Two equal legs stand side by side on the yoke of a DC holding magnet and pull a hinged armature. This is one leg. Heights count from the yoke's face.

- The yoke has two holes for M8 screws under the leg, 20 mm apart. The screws stand 10 mm out of its face.
- A coil housing surrounds the leg up to a height of 58. Its window narrows to 33 × 65 mm, with the long side in line with the two screws.
- Screw heads beside the leg stand 6.2 mm above the housing, and the flat armature must not touch them.
- With the armature 0.1 mm off, each leg holds at least 555 N.
- The pull must fade when the current stops.
- Both legs must meet the armature together.
- 800 a year.

A plain block does this. The section of 32 × 64 mm fills the coil's window with 0.5 mm to spare all round. Over those 2,048 mm², a pull of 555 N needs √(2 × 1.257e-6 × 555 / 0.00205) = 0.83 T, far from saturating mild steel. Low-carbon steel also keeps little magnetism when the current stops.

The leg is 65 mm high. That puts the pole face 7 mm above the coil housing, and so 0.8 above the screw heads.

Bright bar comes with good sides, so only the ends need work: saw, face, and tap two M8 threads 15 mm deep in the foot. Foot and pole are then ground to one length, which lets the pair meet the armature together and closes the joint to the yoke.

The model, in CadQuery:

```python
"""Magnet core. One leg, about the middle of its pole face; its height runs along y, from the foot at y = -65."""

import cadquery as cq

THREAD_PITCH = {3: 0.5, 4: 0.7, 5: 0.8, 6: 1, 8: 1.25, 10: 1.5, 12: 1.75}
TAP_DRILL = {3: 2.5, 4: 3.3, 5: 4.2, 6: 5, 8: 6.8, 10: 8.5, 12: 10.2}
CORE_H = 64
CORE_LEG = 32
CORE_L = 93
CORE_YOKE = 28
LEG_SCREW_Z = 10
CORE_THREAD_L = 15
SIDES = (-1, 1)


def blind_thread(thread, length):
    """The room of a tapped hole along y: the tap drill goes two pitches deeper and ends in its point."""
    core, floor = TAP_DRILL[thread] / 2, length + 2 * THREAD_PITCH[thread]
    return (
        cq.Workplane("XY")
        .polyline([(0, 0), (thread / 2, 0), (thread / 2, length), (core, length), (core, floor), (0, floor + 0.6 * core)])
        .close()
        .revolve(360, (0, 0, 0), (0, 1, 0))
    )


foot = CORE_YOKE - CORE_L
core = cq.Workplane("XY", origin=(0, foot, 0)).box(CORE_LEG, -foot, CORE_H, centered=(True, False, True))
for s in SIDES:
    core = core.cut(blind_thread(8, CORE_THREAD_L).translate((0, foot, s * LEG_SCREW_Z)))

result = core
```
